Each arm of the drone is a carbon tube that carries its cables inside. At the outer end, just before the motors, the cables leave the tube and fan out. Something there must close the tube and hold what comes through, so that vibration cannot saw it against the tube's edge.

- Tube: 46 mm bore, open end cut square. The piece sits about 5 mm inside.
- Harness: a braided bundle, 11.5 mm across where it is held.
- Spray hose: 8 mm outside, in the two rear arms only.
- Harness and hose must not touch each other. Both have their end fittings on before they are laid in.
- The end lies inside a plastic guard, but damp air and spray mist reach it.

All four arms take the same part, which makes 120,000 a year.

A round rubber plug does both jobs. It is 5 mm thick, in EPDM for the damp. At 47 mm across, it is 1 mm larger than the bore, because a steel-rule die holds only about ±0.4 mm in rubber this thick. The smallest plug is then still squeezed by 0.6 mm; with only 0.08 mm over the bore, many would come out up to 0.3 mm too small and sit loose. That squeeze also tightens the two holes, which are drawn at the bare size of what they hold. Whether friction alone then holds the plug must be tested.

The harness hole is 11.5 mm, 8 mm to one side of the centre. The hose hole is 8 mm, 10 mm to the other side. That leaves about 8 mm of rubber between them and 9.5 mm to the rim, so both are held clear of the carbon. Knife slits, not drawn, let them in from the side.

The profile is constant, so a steel-rule die cuts it from sheet. One part serves all arms; in the front pair the hose hole stays open, which I accept inside the guard.

The part in build123d (millimetres):

```python
"""Tube stopper. Closes the tube, and grips the harness and the hose, which are laid in through knife slits; the slits are left out"""

import math
from build123d import *

Z = Vector(0, 0, 1)
TUBE_BORE = 46
CUT = Mode.SUBTRACT


def tan(degrees):
    return math.tan(math.radians(degrees))


def corners(points):
    """Each corner with its radius and the unit ways to the corner before and after it."""
    spots = [Vector(p[0], p[1]) for p in points]
    for k, p in enumerate(points):
        yield spots[k], p[2] if len(p) > 2 else 0, (spots[k - 1] - spots[k]).normalized(), (spots[(k + 1) % len(spots)] - spots[k]).normalized()


def outline(points, plane=Plane.XY):
    """A sketch through corners (x, y) or (x, y, radius)."""
    turns, edges = [], []
    for at, r, back, on in corners(points):
        half = math.acos(max(-1, back.dot(on))) / 2
        turns.append((at + back * (r / math.tan(half)), at + (back + on).normalized() * (r / math.sin(half) - r), at + on * (r / math.tan(half))) if r else (at,))
    for turn, following in zip(turns, turns[1:] + turns[:1]):
        if len(turn) > 1:
            edges.append(Edge.make_three_point_arc(*turn))
        if (following[0] - turn[-1]).length > 1e-6:
            edges.append(Edge.make_line(turn[-1], following[0]))
    return plane * Face(Wire(edges))


def turned(profile, at=(0, 0, 0), along=Z, mode=Mode.ADD):
    """A revolved profile of (radius, height) corners."""
    plane = Plane(Vector(at), z_dir=Vector(along))
    return revolve(outline(profile, Plane(plane.origin, plane.x_dir, -plane.y_dir)), Axis(plane.origin, plane.z_dir), mode=mode)


def peg(at, along, d, length, draft=0, mode=Mode.ADD):
    """A round boss or pocket that narrows by its draft."""
    return turned([(0, 0), (d / 2, 0), (d / 2 - length * tan(draft), length), (0, length)], at, along, mode)


STOPPER_T = 5
STOPPER_SQUEEZE = 1  # over the bore, more than the die's ±0.4
HOSE_D = 8
STOPPER_HOLES = [(0, -8, 11.5), (0, 10, HOSE_D)]

with BuildPart() as stopper:
    peg((0, 0, 0), Z, TUBE_BORE + STOPPER_SQUEEZE, STOPPER_T)
    for x, y, d in STOPPER_HOLES:
        peg((x, y, 0), Z, d, STOPPER_T, mode=CUT)

result = stopper.part
```
